The spine of a 2.5 m screed head: it covers a 169 mm auger, and everything else on the head is fixed to it. Concrete enters from the intake side; the other side trails.

Datum: the auger's axis, at the head's middle. Sizes in mm.
- Two bearing carriers hang 152 above the axis, each on two M12 bolts 58 to either side of it, at 1,184 left and 1,168 right.
- Intake side, 157 out: a plough on M12 bolts at ±220 and ±790, 85 and 122 up. Concrete must pass below it.
- Trailing side, 157 out: plate hangers on M10 bolts at ±828 and ±872, 104 and 130 up; a scraper on M10 bolts at 0, ±580 and ±1,160, 35 down.
- On top: a sensor on two M5 screws, 272 and 328 left, 20 towards the intake, with no room for nuts.
- Stones to 20 mm mustn't jam.
- Keep it under 70 kg. 120 a year.

All the fixing faces lie on three sides of the auger, so one sheet folded twice gives them all without a long weld. It is 2,490 mm long and 314 mm wide, laser-cut with its holes, then folded and painted.

The walls differ in depth. The intake wall stops 54 mm above the axis, below the plough's bolts, and leaves the auger open to the concrete. The trailing wall runs to 60 mm below the axis, to hold the scraper. Inside, the flights have about 67 mm to the top and to the trailing wall, over three stones.

The thickness is 4.76 mm in S355. It gives the sensor's tapped M5 holes six turns of thread, and the piece weighs about 57 kg. Plate of 6.35 mm would make it 76 kg. The inside bend radius is 6 mm.

CAD program (FreeCAD, mm):

```python
"""Auger housing. x runs from the auger's axis towards the intake, the left side is -y, and z is measured from the floor, 140 below the axis."""

import FreeCAD as App
import Part
from FreeCAD import Vector

T5 = 4.76
T6 = 6.35
BEND_R = {T5: 6}  # inside radius by thickness
CLEAR = {10: 11, 12: 13.5}  # clearance holes by thread
SIDES = (-1, 1)  # left, right
HEAD_Y = 1245
HEAD_HALF = 157
HEAD_TOP = 297
HEAD_FRONT_LOW = 80
HEAD_REAR_LOW = 194
AUGER_SHIFT = 58  # its middle lies to the right, so that it throws the surplus out at the end of the plate; its lengths are measured from there
CARRIER_Y = 1173
CARRIER_BOLT = (58, 69)
PLOUGH_BOLT_Y = (-790, -220, 220, 790)
PLOUGH_BOLT_Z = (225, 262)
SCRAPER_BOLT_Y = (-1160, -580, 0, 580, 1160)
SCRAPER_BOLT_Z = 105
HANGER_Y = 850
HANGER_BOLT_Y = 22
HANGER_BOLT_Z = (244, 270)
TILT_SENSOR, TILT_SCREW = (20, -300), 28
DOWN = Vector(0, 0, -1)
FORE = Vector(-1, 0, 0)
AFT = Vector(1, 0, 0)


def bend(shape, z, radius):
    """Rounds the two long edges at height z."""
    edges = [e for e in shape.Edges if e.BoundBox.YLength > HEAD_Y and abs(e.CenterOfMass.z - z) < 0.01]
    return shape.makeFillet(radius, edges)


def holes(d, depth, points, way):
    return [Part.makeCylinder(d / 2, depth, Vector(*p), way) for p in points]


def hanger_bolts():
    return [(s * HANGER_Y + k * HANGER_BOLT_Y, z) for s in SIDES for k in SIDES for z in HANGER_BOLT_Z]


CARRIER_BACKS = (AUGER_SHIFT - CARRIER_Y, AUGER_SHIFT + CARRIER_Y + T6)  # both carriers' flanges point to the left


def carrier_bolts():
    return [(s * CARRIER_BOLT[0], y - CARRIER_BOLT[1]) for y in CARRIER_BACKS for s in SIDES]


section = [
    (HEAD_HALF, HEAD_REAR_LOW),
    (HEAD_HALF, HEAD_TOP),
    (-HEAD_HALF, HEAD_TOP),
    (-HEAD_HALF, HEAD_FRONT_LOW),
    (-HEAD_HALF + T5, HEAD_FRONT_LOW),
    (-HEAD_HALF + T5, HEAD_TOP - T5),
    (HEAD_HALF - T5, HEAD_TOP - T5),
    (HEAD_HALF - T5, HEAD_REAR_LOW),
]
outline = Part.makePolygon([Vector(x, HEAD_Y, z) for x, z in section + section[:1]])
housing = Part.Face(outline).extrude(Vector(0, -2 * HEAD_Y, 0))
housing = bend(housing, HEAD_TOP, BEND_R[T5] + T5)
housing = bend(housing, HEAD_TOP - T5, BEND_R[T5])

cuts = holes(CLEAR[12], T5, [(x, y, HEAD_TOP) for x, y in carrier_bolts()], DOWN)
cuts += holes(5, T5, [(TILT_SENSOR[0], TILT_SENSOR[1] + s * TILT_SCREW, HEAD_TOP) for s in SIDES], DOWN)  # M5
cuts += holes(CLEAR[12], T5, [(HEAD_HALF, y, z) for y in PLOUGH_BOLT_Y for z in PLOUGH_BOLT_Z], FORE)
cuts += holes(CLEAR[10], T5, [(-HEAD_HALF, y, z) for y, z in hanger_bolts() + [(y, SCRAPER_BOLT_Z) for y in SCRAPER_BOLT_Y]], AFT)
housing = housing.cut(cuts)

result = housing
Part.show(result)
```
